A compact brushless motor for a mains-powered hand tool needs the iron core for its stationary winding.

- A four-pole rotor, 36 mm in diameter and 40 mm long, turns inside it at up to 13,000 rpm, so the field alternates at 433 Hz.
- It carries six coils, one to a tooth. Each has 45 turns of 0.95 mm wire, laid in by a needle from the bore side. Each slot therefore holds 90 wires, inside a liner 0.25 mm thick.
- Ribs in the plastic motor housing centre it on a 74 mm diameter, and its rear face rests on a stop.
- Two 3.5 mm screws, opposite each other and 35 mm from the axis, run along its full length into the housing. They also hold it against 1.4 N m.
- Yearly quantity: 3,000.

With the field alternating at 433 Hz, solid iron would heat up by eddy currents. The core is therefore a 40 mm stack of 0.35 mm electrical steel sheets. That is some 340,000 sheets a year, so they are stamped, and interlocked in the die.

The bore is 37 mm, for an air gap of 0.5 mm. The six teeth are 9 mm wide with parallel sides, so the flux is equally dense along them. Each slot has about 150 mm², of which 90 wires fill 64 mm² with copper. Its 3 mm mouth lets the wire in, and the tooth tips beside it spread the flux over the rotor.

A closed screw hole 35 mm from the axis would leave a rim of only 0.1 mm, so I open it into a notch 3.8 mm wide. Both notches lie behind slots, where the ring is 8.5 mm deep. The 4.6 mm that remains still carries half a tooth's flux.

The part in CadQuery (millimetres):

```python
"""Stator core."""

import math
import cadquery as cq

STACK_L = 40
STATOR_D, STATOR_BORE, SLOT_IN, SLOT_OUT, SLOT_MOUTH, SLOTS, TOOTH = 74, 37, 19.5, 28.5, 3, 6, 9
STATOR_SCREW_R, STATOR_SCREW_TURN = 35, 60


def slot_half_width(u):
    """Half the width of a stator slot at u, between two parallel-sided teeth."""
    lean = math.pi / SLOTS
    return u * math.tan(lean) - TOOTH / 2 / math.cos(lean)


v_in, v_out = slot_half_width(SLOT_IN), slot_half_width(SLOT_OUT)
slot = (
    cq.Workplane("XY")
    .polyline([(SLOT_IN, v_in), (SLOT_OUT, v_out), (SLOT_OUT, -v_out), (SLOT_IN, -v_in)])
    .close()
    .extrude(STACK_L)
    .edges("|Z and <X")
    .fillet(1)
    .edges("|Z and >X")
    .fillet(2)
)

core = cq.Workplane("XY").circle(STATOR_D / 2).circle(STATOR_BORE / 2).extrude(STACK_L)
for i in range(SLOTS):
    core = core.cut(slot.rotate((0, 0, 0), (0, 0, 1), i * 360 / SLOTS))

# slot mouths
core = core.polarArray(SLOT_IN - 1, 0, 360, SLOTS).rect(4, SLOT_MOUTH).cutBlind(STACK_L)

# screw grooves in the outside
core = (
    core.polarArray(STATOR_SCREW_R + 2, STATOR_SCREW_TURN, 360, 2)
    .slot2D(4 + 3.8, 3.8)
    .cutBlind(STACK_L)
)

result = core
```
